Inside a 16 A female connector, three of these grip the inlet's flat pins: 600,000 a year. Each joins a pin to a stranded core of 2.08 mm², in a bundle 1.9 mm across.

Distances run back from the connector's face, and sideways from the pin's axis. The pin is 2 mm thick, up to 5.3 mm wide, and reaches at least 14.5 mm in. A square-ended pin must first touch between 6.45 and 8 mm. Pulling one pin out should take 4 to 20 N, at pin temperatures up to 70 °C.

The pocket allows 4.6 mm to one side of the axis, 3.8 mm to the other and 5.6 mm in height, but beyond 2.4 mm on the first side it is only a half-round seat 4.85 mm high. A fixed ledge at 17.2 mm, on the 4.6 mm side and more than 3.8 mm from the axis, keeps the contact from being drawn forward. From 24 mm back, plastic stops fill the 3.8 mm side, to 0.25 mm past the axis, and take the push; keep to the other side there. Up to 27 mm a plastic tongue 3.1 mm high runs on from the stops, to 3.75 mm from the axis on that other side, and the contact must straddle it. The wire joint must lie between 28 and 34 mm, where the core's insulation begins.

Spring force and current in one piece call for hard phosphor bronze, tinned. At this volume a progressive die makes it from 0.8 mm strip.

The middle is a U, 4.8 mm high. Its web lies 4.6 mm off the axis, where its front edge meets the ledge, and its flange ends rest on the stops. A leaf runs forward from each flange, so the pin is wiped on both faces and the force stays within the metal.

The leaves lean in 8° and rest 1.2 mm apart; a 2 mm pin opens each by 0.4 mm. I estimate 16 N a leaf, to be tested: 2 x 16 x 0.3 is about 10 N to pull out. A 1.5 mm radius eases the stress at each root. The tips flare at 20° to catch the pin. Metal begins 7.1 mm behind the face, and a square 2 mm pin touches at 7.4 mm.

Beside the stops a narrower neck, still an open U, straddles the tongue and leads to a crimp 4 mm long, whose wings curl over into the strands.

The model, in FreeCAD:

```python
"""Spring contact, drawn with its barrel crimped.

y runs back from a point 20 mm behind the connector's face, which is at y = -20.
The pin's axis is x = z = 0, and the web is on the -x side.
"""

import math

import FreeCAD as App
import Part
from FreeCAD import Vector

BRUSH_Y = 8
CRIMP_Y = 9
CRIMP_END = 13
SPIGOT_L = 5.5
CAP_T = 1.5
PLUG_L = 1.5
BOX_END, NECK_Y = SPIGOT_L - PLUG_L, SPIGOT_L + CAP_T
STRIP_T, BEND_R = 0.8, 1.6
CHANNEL_H = 2 * (BEND_R + STRIP_T)
WEB_X, FLANGE_X, WING_X, NOTCH_X, BOX_Y = -4.6, 3.7, -0.3, -1.4, -2.6  # a notch frees the wings from the neck
ROOT_X, ROOT_R = -0.4, 1.5  # a leaf's inner edge runs out in a radius, clear of the web's bend
LEAF_W, LEAF_Y, LEAF_L, LEAF_ANGLE = 4.4, -3.6, 7, 8  # the leaves close to 1.2 and press a 2 mm blade with 16 N each
FLARE_L, FLARE_ANGLE = 1.1, 20  # contact begins 6.45 to 8 behind the face (IEC 60320-1 gauges)
CRIMP_W, CURL_R, TUCK = 4, 0.65, 0.55  # B crimp: the wings curl over, meet and tuck into the strands


def closed_wire(start, *steps):
    """A closed wire: a point adds a line to it, a pair adds an arc through the first to the second."""
    edges = []
    here = start
    for step in steps + (start,):
        if isinstance(step, tuple):
            via, end = step
            edges.append(Part.Arc(here, via, end).toShape())
        else:
            end = step
            edges.append(Part.LineSegment(here, end).toShape())
        here = end
    return Part.Wire(edges)


def channel(y, reach, height=CHANNEL_H):
    """A section of the contact: a U whose flanges end at x = reach."""
    outer = height / 2
    inner = outer - STRIP_T
    bend_x = WEB_X + outer
    return closed_wire(
        Vector(reach, y, outer),
        Vector(bend_x, y, outer),
        (Vector(WEB_X, y, 0), Vector(bend_x, y, -outer)),
        Vector(reach, y, -outer),
        Vector(reach, y, -inner),
        Vector(bend_x, y, -inner),
        (Vector(WEB_X + STRIP_T, y, 0), Vector(bend_x, y, inner)),
        Vector(reach, y, inner),
    )


def extrude_y(wire, length):
    """The solid that a section sweeps along the cable."""
    return Part.Face(wire).extrude(Vector(0, length, 0))


def tilted(angle):
    """The z direction, tilted towards the front."""
    return Vector(0, -math.sin(angle), math.cos(angle))


def leaf():
    """The upper leaf: it narrows and leans in from the flange, and flares out at its tip."""
    radius = BEND_R + STRIP_T
    lean, flare = math.radians(LEAF_ANGLE), math.radians(FLARE_ANGLE)
    along_leaf = Vector(0, -math.cos(lean), -math.sin(lean))
    along_flare = Vector(0, -math.cos(flare), math.sin(flare))
    # the centres of the bend at the root and of the throat
    bend = Vector(-FLANGE_X, LEAF_Y, 0)
    throat = bend + tilted(lean) * (radius + BEND_R) + along_leaf * LEAF_L
    throat_mid = tilted((lean - flare) / 2)
    throat_end = tilted(-flare)
    tip_corner = throat - throat_end * radius + along_flare * FLARE_L
    strip = Part.Face(
        closed_wire(
            Vector(-FLANGE_X, BOX_Y, radius),
            bend + Vector(0, 0, radius),
            (bend + tilted(lean / 2) * radius, bend + tilted(lean) * radius),
            throat - tilted(lean) * BEND_R,
            (throat - throat_mid * BEND_R, throat - throat_end * BEND_R),
            throat - throat_end * BEND_R + along_flare * FLARE_L,
            tip_corner,
            throat - throat_end * radius,
            (throat - throat_mid * radius, throat - tilted(lean) * radius),
            bend + tilted(lean) * BEND_R,
            (bend + tilted(lean / 2) * BEND_R, bend + Vector(0, 0, BEND_R)),
            Vector(-FLANGE_X, BOX_Y, BEND_R),
        )
    ).extrude(Vector(2 * FLANGE_X, 0, 0))
    tip = tip_corner.y
    outline = Part.Face(
        closed_wire(
            Vector(-LEAF_W / 2, tip, 0),
            Vector(LEAF_W / 2, tip, 0),
            Vector(FLANGE_X, BOX_Y, 0),
            Vector(FLANGE_X, 0, 0),
            Vector(WEB_X, 0, 0),
            Vector(WEB_X, BOX_Y, 0),
            Vector(ROOT_X, BOX_Y, 0),
        )
    ).extrude(Vector(0, 0, CHANNEL_H))
    root = Vector(ROOT_X, BOX_Y, CHANNEL_H / 2)
    outline = outline.makeFillet(ROOT_R, [e for e in outline.Edges if e.CenterOfMass.distanceToPoint(root) < 1e-4])
    return strip.common(outline)


def b_crimp():
    """A contact's closed barrel; the strands fill its hollow."""
    x = WEB_X + CRIMP_W / 2
    y = CRIMP_Y
    outer, inner = CRIMP_W / 2, CRIMP_W / 2 - STRIP_T
    curl_z = (CRIMP_W - STRIP_T) / 2 - CURL_R
    curl_outer, curl_inner = CURL_R + STRIP_T / 2, CURL_R - STRIP_T / 2
    diagonal = math.sqrt(0.5)
    section = closed_wire(
        Vector(WEB_X, y, 0),
        (Vector(x - outer * diagonal, y, outer * diagonal), Vector(x, y, outer)),
        (Vector(x + curl_outer, y, curl_z), Vector(x, y, curl_z - curl_outer)),
        Vector(x - TUCK, y, curl_z - curl_outer),
        Vector(x - TUCK, y, curl_z - curl_inner),
        Vector(x, y, curl_z - curl_inner),
        (Vector(x + curl_inner, y, curl_z), Vector(x, y, inner)),
        (Vector(x - inner * diagonal, y, inner * diagonal), Vector(WEB_X + STRIP_T, y, 0)),
    )
    wing = extrude_y(section, CRIMP_END - CRIMP_Y)
    return wing.fuse(wing.mirror(Vector(0, 0, 0), Vector(0, 0, 1)))


crimped = True

height = CRIMP_W if crimped else CHANNEL_H
neck = Part.makeLoft(
    [
        channel(NECK_Y, WING_X),
        channel(BRUSH_Y, WING_X, (CHANNEL_H + height) / 2),
        channel(CRIMP_Y, NOTCH_X, height),
    ],
    True,
    True,
)
barrel = b_crimp() if crimped else extrude_y(channel(CRIMP_Y, WING_X), CRIMP_END - CRIMP_Y)

upper_leaf = leaf()
result = (
    extrude_y(channel(BOX_END, FLANGE_X), BOX_Y - BOX_END)
    .fuse(upper_leaf)
    .fuse(upper_leaf.mirror(Vector(0, 0, 0), Vector(0, 0, 1)))
    .fuse(extrude_y(channel(BOX_END, WING_X), NECK_Y - BOX_END))
    .fuse(neck)
    .fuse(barrel)
    .removeSplitter()
)
Part.show(result)
```
